- Holds a 140 mm circular meat knife on its spindle, at 3,000 rpm.
- The blade is 1.5 mm thick with a 12 mm bore. Its outer face is the datum.
- The spindle is of 304 stainless steel and has a left-hand M8 thread, 12 mm deep, whose mouth lies 0.2 mm below the datum.
- A 3 mm pin, 14 mm from the axis and flush with the blade, carries the torque. This piece only clamps, and must leave the pin free.
- At the thickest slice setting a guard plate passes 3.4 mm in front of the datum.
- The cook removes it for daily cleaning with a simple key. Meat, brine and alkaline cleaner touch it.
- 300 a year.

The guard decides the head: with 3.4 mm of room, a normal hexagon or socket head won't fit. I make a flat head 3 mm high, which passes the guard with 0.4 mm to spare.

At 20 mm across it overlaps the 12 mm bore by 4 mm all round and stays 2.5 mm inside the torque pin. Two 2.5 mm holes, 13 mm apart, take a pin key. They go right through, so a jet of water can clear them. The outer edge has a 1 mm chamfer.

The left-hand M8 thread reaches 10 mm below the head, within the 12 mm hole. Its first 2 mm are relieved to 6.4 mm, so the head seats fully on the blade. That leaves 8 mm of thread, one diameter, which is enough for clamping alone.

It is turned from 304 bar, which suits food and cleaner, and the key holes are drilled in a jig. The spindle is 304 too, and two such threads can gall and seize when they are undone daily and washed free of grease. So the cook must put food-grade grease on the clean thread each time before the screw goes back.

CAD program (build123d, mm):

```python
"""Blade screw."""

from build123d import *

DOWN = (Align.CENTER, Align.CENTER, Align.MAX)
CUT = Mode.SUBTRACT


def about(centre, length):
    return centre - length / 2, centre + length / 2


def outline(*points, mode=Mode.ADD):
    """A polygon in the sketch; a third number rounds that corner."""
    with BuildLine() as line:
        FilletPolyline([p[:2] for p in points], radius=[p[2] if len(p) > 2 else 0 for p in points], close=True)
    face = Face(line.wire())
    add(face if face.normal_at().Z > 0 else -face, mode=mode)


def turned(*points, mode=Mode.ADD):
    """A body of revolution about z, from (diameter, z) points; a third number chamfers that corner."""
    path = [Vector(p[0] / 2, p[1]) for p in points]
    profile = []
    for k, p in enumerate(points):
        nearby = (path[k - 1], path[(k + 1) % len(path)])
        profile += [path[k] + (n - path[k]).normalized() * p[2] for n in nearby] if len(p) > 2 else [path[k]]
    with BuildSketch(Plane.XZ) as sketch:
        outline(*[(p.X, p.Y) for p in profile])
    revolve(sketch.sketch, Axis.Z, mode=mode)


def bore(places, d, depth):
    with Locations(*places):
        Cylinder(d / 2, depth, align=DOWN, mode=CUT)


BLADE_SCREW_L, BLADE_SCREW_RELIEF = 10, (6.4, 2)

neck, relief = BLADE_SCREW_RELIEF
with BuildPart() as screw:  # left-hand M8, turned by a pin key
    turned((0, 3), (20, 3, 1), (20, 0), (neck, 0), (neck, -relief), (8, -relief), (8, -BLADE_SCREW_L, 0.8), (0, -BLADE_SCREW_L))
    bore([Pos(u, 0, 3) for u in about(0, 13)], 2.5, 3)

result = screw.part
```
